This arm carries the middle tier of a dumbbell rack at one side. It is welded to the front of a leaning upright and stands square to it.

The datum is the upright's axis. The upright is a tube 70 mm wide and 50 mm deep with 12 mm outside corners, so its front face is at 25 mm. Two rail brackets slide over the arm from its free end. Each is 30 mm wide, has 50.6 mm between its ears, and lies against the arm's side with its bolt 35 mm in from there. The M10 bolts run parallel to the upright, 317 and 422 mm from the datum. A 68 x 48 mm plate will be welded over the free end.

A full tier puts 540 N on the arm, midway between the bolts. Allow 1.5 times that. We make 40,000 a year.

The brackets ask for a section 50 mm high and 70 mm wide, so the arm is S235 tube of that size with a 2 mm wall. At the upright, 540 N x 345 mm makes 186 N·m. On a section modulus of about 6,700 mm³ that is 28 MPa, so strength leaves plenty in hand.

The joint shapes the rear end. A square-cut tube would meet the upright's flat but stand open at its rounded corners. I cope the end to the upright's outline, 8 mm deep, so the weld follows a close seam all round. A full-depth cope would run out to feather edges that burn away. At 8 mm the horns end in a small land.

The front end is square at 452 mm, 15 mm past the front bracket. Two 11 mm holes take the bolts through both walls. The piece is sawn, coped on the mill and drilled in a jig.

The part in FreeCAD (millimetres):

```python
"""Middle arm."""

import FreeCAD as App
import Part
from FreeCAD import Vector

TUBE_W, TUBE_H, TUBE_R = 70, 50, 12
WALL = 2  # of the arm's tube
MID_REACH = 452
COPE = 8  # depth of the middle arm's saddle; its horns end in a land
BOLT_HOLE = 11
RAIL_PITCH, RAIL_INSET = 105, 30  # a pair is 120 wide, and fits between dumbbell heads that are 125 or more apart


def rail_reaches(reach):
    return reach - RAIL_INSET - RAIL_PITCH, reach - RAIL_INSET


def rounded_bar(width, height, radius, length):
    """Bar along +Z from the origin, its long edges rounded."""
    bar = Part.makeBox(width, height, length, Vector(-width / 2, -height / 2, 0))
    long_edges = [e for e in bar.Edges if abs(e.tangentAt(e.FirstParameter).z) > 0.9]
    return bar.makeFillet(radius, long_edges)


tube_end = TUBE_H / 2 - COPE
tube_length = MID_REACH - tube_end
tube = rounded_bar(TUBE_W, TUBE_H, TUBE_R, tube_length).cut(
    rounded_bar(TUBE_W - 2 * WALL, TUBE_H - 2 * WALL, TUBE_R - WALL, tube_length)
)
tube = tube.rotated(Vector(0, 0, 0), Vector(1, 0, 0), 90).translated(Vector(0, -tube_end, 0))

saddle = rounded_bar(TUBE_W, TUBE_H, TUBE_R, 2 * TUBE_H).translated(Vector(0, 0, -TUBE_H))

bolt_holes = [
    Part.makeCylinder(BOLT_HOLE / 2, 2 * TUBE_H, Vector(0, -reach, -TUBE_H))
    for reach in rail_reaches(MID_REACH)
]

result = tube.cut(saddle).cut(bolt_holes)
Part.show(result)
```
